A cryopump's cold head needs a tube between its room-temperature flange and its first copper heat station at 77 K. Helium pulses inside, with high vacuum outside.

Heights are from the tube's cold end. The station takes the lowest 8 mm in a socket that will be bored to suit, 0.1 mm wider than the tube. The warm flange has a 64.1 mm bore from 131 to 156 mm. A displacer 59.6 mm across moves 20 mm inside. It is put in from the warm end, and its PTFE sleeve seals on a 60 mm bore between 118 and 144 mm.

The safety valve opens at 26 bar, and we want a factor of two on yield. The station has only about 20 W of cooling, so conduct as little heat into it as you can. Both joints must be tight to helium and stay so through cooling and 70 °C bakes. Our two leak-tight welders are busy. 400 a year.

Pressure asks for a thick wall and the cold station for a thin one. With 1 mm of 304, the hoop stress is 2.6 MPa × 60 / (2 × 1) = 78 MPa, a factor of 2.6 on 205 MPa. Heat flow is 192 mm² × 2,740 W/m / 119 mm = 4.4 W. A 2 mm wall would double that, to nearly half the station's cooling.

Within the warm flange the wall is 2 mm. This costs no cooling, because that part is at room temperature anyway. A collar 67 mm across and 4 mm long sits against the flange's underside and sets the tube's height.

The tube is bored while its wall is still thick, then turned thin outside. Both ends are furnace brazed, which needs no welder. The heat can distort a thin tube, so the 60 mm bore is honed afterwards for the sliding seal. A 1 mm chamfer at the warm end eases the seal in.

The model, in build123d:

```python
"""First cylinder."""

from build123d import *

LEAD_IN = 1
SHELL_Z = 8
SHELL_L = 303
PLATE_SPIGOT = 3
PLATE_Z = SHELL_Z + SHELL_L - PLATE_SPIGOT
NECK_Z = PLATE_Z + 3
NECK_L = 103
COLLAR_T = 11
COLLAR_SOCKET = 4
COLLAR_Z = NECK_Z + NECK_L - COLLAR_SOCKET
WARM_T = 17
WARM_Z = COLLAR_Z + COLLAR_T
SPIGOT = 4
BORE_1 = 60
TUBE_WALL = 1
TUBE_TOP_D, TUBE_BEAD_D, TUBE_BEAD = 64, 67, 4
STATION_1_Z = 250
STATION_1_FLOOR = 12
SWEPT_H = 24
FLOOR_1_Z = STATION_1_Z + STATION_1_FLOOR
TUBE_1_Z = FLOOR_1_Z + SWEPT_H
TUBE_1_L = WARM_Z + WARM_T + SPIGOT - TUBE_1_Z
UP = Vector(0, 0, 1)


def disc(d, z0, z1, mode=Mode.ADD):
    with Locations((0, 0, (z0 + z1) / 2)):
        Cylinder(d / 2, abs(z1 - z0), mode=mode)


def bore(d, z0, z1):
    disc(d, z0, z1, Mode.SUBTRACT)


def rims(p, *places):
    """The round edges about z at these (diameter, height)."""
    return [e for e in p.edges().filter_by(GeomType.CIRCLE) for d, z in places
            if abs(2 * e.radius - d) < 0.001 and (e.arc_center - UP * z).length < 0.001]


shoulder = TUBE_1_L - WARM_T - 2 * SPIGOT
with BuildPart() as p:
    disc(BORE_1 + 2 * TUBE_WALL, 0, shoulder)
    disc(TUBE_BEAD_D, shoulder - TUBE_BEAD, shoulder)
    disc(TUBE_TOP_D, shoulder, TUBE_1_L)
    bore(BORE_1, 0, TUBE_1_L)
    chamfer(rims(p, (BORE_1, TUBE_1_L)), LEAD_IN)

result = p.part
```
